Design the lower piston and rod of a double-acting gripper, 3,000 a year. Heights in mm are from the gripper's base, on the axis of a hard-anodised 25 bore (24.975 coated). The rod's top carries a 2.96 cross pin at z 58.85 when open and 54.41 when closed. On the pin, two rollers, each 4 long, drive two finger arms that together span 7.6 and reach 6.7 below it. Air pushes up with 344 N and down with 236 N. Closed, the piston lands on a washer 13 across at z 8.5, through which a 7.2 button stands 0.8 higher. A second piston with a 14 bore and its own rod seal slides on the rod; open, it rests at z 23.44 on a 1.5 thick washer round the rod. Outside switches must sense a 24.5 x 19 x 3 split magnet ring. It runs greased, and its mass counts.

Piston and rod are turned as one piece from 6061-T6, which keeps the mass down and avoids a joint. Hard anodising gives the running surfaces. The piston is 24.88 mm before coating, for 0.07 mm of play, and the rod 13.9 mm.

The underside lies 45.9 mm below the pin, so the piston meets its washer exactly when the pin is at its lowest. An 8 mm recess, 1.5 mm deep, swallows the button. The head is 9 mm thick, with room for a 2 mm O-ring and the magnet's groove.

The clevis slot is 8.2 mm wide and 11.5 mm deep, which leaves 1.4 mm below the arms. Its ends flare at 30° to lead the arms in. A bridge of 1.9 mm remains above the pin hole. Where the slot's floor meets the rod's surface, a 13.2 mm waist keeps its edges off the other piston's rod seal as that slides on. The seal also slides over both mouths of the pin hole, where a sharp edge can nick it, so the front and the rear one each have a 0.4 mm countersink.

The model, in OpenSCAD:

```openscad
// Piston B, the lower one, with its rod. Its underside is z = 0 here, 12.94 above the gripper's base when open.

$fn = 96;
eps = 0.01;

EDGE = 0.3;  // chamfer on turned pieces
BORE = 25;
LEAD_ANGLE = 30;  // lead-in for seals
PIVOT_X = 12.5;
PIVOT_Z = 55.5;
RECESS_DEPTH = 1.5;
OPEN_ANGLE = 15;
SHUT_ANGLE = -5;
CENTRE_HOLE = 3;  // leaves a bridge of 1.9 above the pin in each cheek of the rod
CENTRE_MOUTH = 0.4;
PISTON_SEAL = [21, 2, 21.5, 2.65];
CAP_H = 4.3;
CLIP_T = 1.2;
PISTON_D = BORE - 0.12;  // 0.07 of play once both are hard anodised
ROD_BORE = 14;
ROD_D = ROD_BORE - 0.1;
ROD_ABOVE_PIN = 3.4;
ROD_LEAD = 0.7;
ROD_SLOT_W = 8.2;
ROD_SLOT_DEPTH = 11.5;
ROD_FLARE_X = 4.5;  // from here outward the clevis flares, to lead the fingers' arms in
// The rod seal passes the clevis floor's edges untouched
WAIST_D = 13.2;
WAIST_W = 1;
WAIST_RAMP = 1;
B_H = 9;
B_SEAL_Z = 1.3;
MAGNET_Z = 5;
B_RECESS_D = 8;
B_RECESS_DEPTH = 1.5;
MAGNET_BORE = 19;
MAGNET_H = 3;
BUMPER_H = 1.5;

// Height of the centre pin with the fingers at that angle.
function pin_height(angle) = PIVOT_Z + PIVOT_X * tan(angle);

LEAD_SLOPE = tan(LEAD_ANGLE);
PIN_Z = pin_height(OPEN_ANGLE);
STROKE_B = PIN_Z - pin_height(SHUT_ANGLE);
CAP_Z = RECESS_DEPTH + CLIP_T;
STUD_NECK_TOP = CAP_H + BUMPER_H;
B_Z = CAP_Z + STUD_NECK_TOP + STROKE_B;
B_PIN = PIN_Z - B_Z;
B_L = B_PIN + ROD_ABOVE_PIN;
WAIST_LOW = B_L - ROD_SLOT_DEPTH - WAIST_W / 2;
WAIST_TOP = B_L - ROD_SLOT_DEPTH + WAIST_W / 2;

// Corners of an O-ring's groove in a face of that diameter, from z upward.
function gland(seal, face_d, z) = [
    [face_d, z], [seal[2], z], [seal[2], z + seal[3]], [face_d, z + seal[3]]
];

// Revolves (diameter, z) corners about z.
module turned(outline) {
    rotate_extrude()
        polygon([for (p = outline) [p[0] / 2, p[1]]]);
}

// What a hole takes out below z = 0, with a countersink at its mouth.
module hole(d, depth, mouth) {
    turned([
        [0, eps], [d + 2 * mouth, eps], [d + 2 * mouth, 0],
        [d, -mouth], [d, -depth], [0, -depth]
    ]);
}

module blank() {
    turned([
        [0, 0], [PISTON_D - 2 * EDGE, 0], [PISTON_D, EDGE],
        each gland(PISTON_SEAL, PISTON_D, B_SEAL_Z),
        [PISTON_D, MAGNET_Z], [MAGNET_BORE, MAGNET_Z],
        [MAGNET_BORE, MAGNET_Z + MAGNET_H], [PISTON_D, MAGNET_Z + MAGNET_H],
        [PISTON_D, B_H - EDGE], [PISTON_D - 2 * EDGE, B_H], [ROD_D, B_H],
        [ROD_D, WAIST_LOW - WAIST_RAMP], [WAIST_D, WAIST_LOW],
        [WAIST_D, WAIST_TOP], [ROD_D, WAIST_TOP + WAIST_RAMP],
        [ROD_D, B_L - ROD_LEAD], [ROD_D - 2 * ROD_LEAD * LEAD_SLOPE, B_L], [0, B_L]
    ]);
}

// Clevis for the fingers' arms, flared at both ends and chamfered along its top
module clevis() {
    w = ROD_SLOT_W / 2;
    end_x = ROD_FLARE_X + ROD_D;
    end_w = w + ROD_D * LEAD_SLOPE;

    translate([0, 0, B_L - ROD_SLOT_DEPTH])
        linear_extrude(ROD_SLOT_DEPTH + eps)
            polygon([
                [-end_x, -end_w], [-ROD_FLARE_X, -w], [ROD_FLARE_X, -w], [end_x, -end_w],
                [end_x, end_w], [ROD_FLARE_X, w], [-ROD_FLARE_X, w], [-end_x, end_w]
            ]);

    rotate([90, 0, 90])
        linear_extrude(ROD_D, center = true)
            polygon([
                [-w, B_L - EDGE], [w, B_L - EDGE],
                [w + 2 * EDGE, B_L + EDGE], [-w - 2 * EDGE, B_L + EDGE]
            ]);
}

difference() {
    blank();

    // Room for the button that stands through the washer
    rotate([180, 0, 0])
        hole(B_RECESS_D, B_RECESS_DEPTH, EDGE);

    clevis();

    // Pin hole, countersunk at both mouths, as the other piston's rod seal slides over them
    for (way = [-1, 1])
        translate([0, way * ROD_D / 2, B_PIN])
            rotate([-90 * way, 0, 0])
                hole(CENTRE_HOLE, ROD_D / 2, CENTRE_MOUTH);
}
```
